Under a levitated pump shaft, an inductive sensor measures how high the shaft floats. This part clamps a thrust disc to the shaft's end and is also the surface that the sensor reads.

- Datum: underside of the disc, which has a 10 mm bore
- The shaft's end lies 2 mm above the datum, with a blind M6 thread 12 mm deep
- Sensor face: 12 mm in diameter, on the axis, 5.6 mm below the datum. It needs a 0.6 mm gap while the shaft floats
- Surrounding magnet: 21 mm bore; the shaft can move 0.2 mm sideways here
- A magnet can pull the disc off the shaft with 240 N (0.82 T over 900 mm²)
- Turns at 50,000 rpm; must be removable with a spanner
- Vacuum with dry nitrogen and traces of etch gas; no trapped gas
- Quantity: 1,200 a year

A standard socket screw would show the sensor a recess, so this one has a flat hexagon head. At 16 mm across flats it covers the whole 12 mm sensor face, and its 18.5 mm corners turn inside the 21 mm bore with 1.2 mm to spare. A head 5 mm high sets the 0.6 mm gap.

The material is 42CrMo4, a magnetic steel that gives the inductive sensor a strong signal. Lengths are sawn from hexagon bar and the shank is turned, so the spanner flats need no milling. Nickel plating protects it from the gas.

The M6 shank is 12 mm long. Two of those bridge the space up to the shaft's end and 10 go into the thread. A 2 mm hole runs right through and vents the blind thread; it takes under 3 percent of the area that the sensor sees. With that hole, 240 N stresses the thread by 240/17 = 14 MPa.

The hole doesn't reach the ring of space round the shank, 2 mm high between the head and the shaft's end. A plain head would trap about 0.1 cm³ of gas there, because it closes the disc's bore and thread locker fills the thread. So the underside of the head has two grooves, 1 mm wide and 0.5 mm deep, that run from opposite flats to 4 mm from the axis, 1 mm inside the edge of the bore.

CAD program (build123d, mm):

```python
"""Target screw. It clamps the thrust disc; the axial sensor reads its flat head.

Drawn upside down: z = 0 is the disc's underside, the head points up and the shank down.
"""

from build123d import *

VENT_W = 2
TAIL_SCREW_L, TAIL_SCREW_AF, TAIL_SCREW_HEAD = 12, 16, 5
SEAT_VENT_R, SEAT_VENT_W, SEAT_VENT_H = 4, 1, 0.5  # grooves under the head, from inside the disc's bore


def section(*corners):
    """Half section to revolve, from corners (diameter, z) or (diameter, z, chamfer)."""
    with BuildSketch(Plane.XZ) as sketch:
        Polygon(*[(d / 2, z) for d, z, *_ in corners], align=None)
        for d, z, size in (c for c in corners if len(c) == 3):
            chamfer(sketch.vertices().sort_by_distance((d / 2, z))[0], size)
    return sketch.sketch


def hexagon(af, start, height, mode=Mode.ADD):
    """A hexagon prism on the piece being built."""
    with BuildSketch(Plane.XY.offset(start)) as outline:
        RegularPolygon(af / 2, 6, major_radius=False)
    extrude(outline.sketch, height, mode=mode)


with BuildPart() as screw:
    hexagon(TAIL_SCREW_AF, 0, TAIL_SCREW_HEAD)
    revolve(section((0, -TAIL_SCREW_L), (6, -TAIL_SCREW_L, 0.5), (6, 0), (0, 0)))
    Hole(VENT_W / 2)
    with PolarLocations(SEAT_VENT_R, 2, 90):  # out through opposite flats; they vent the space round the shank
        Box(TAIL_SCREW_AF / 2, SEAT_VENT_W, 2 * SEAT_VENT_H, align=(Align.MIN, Align.CENTER, Align.CENTER), mode=Mode.SUBTRACT)

result = screw.part
```
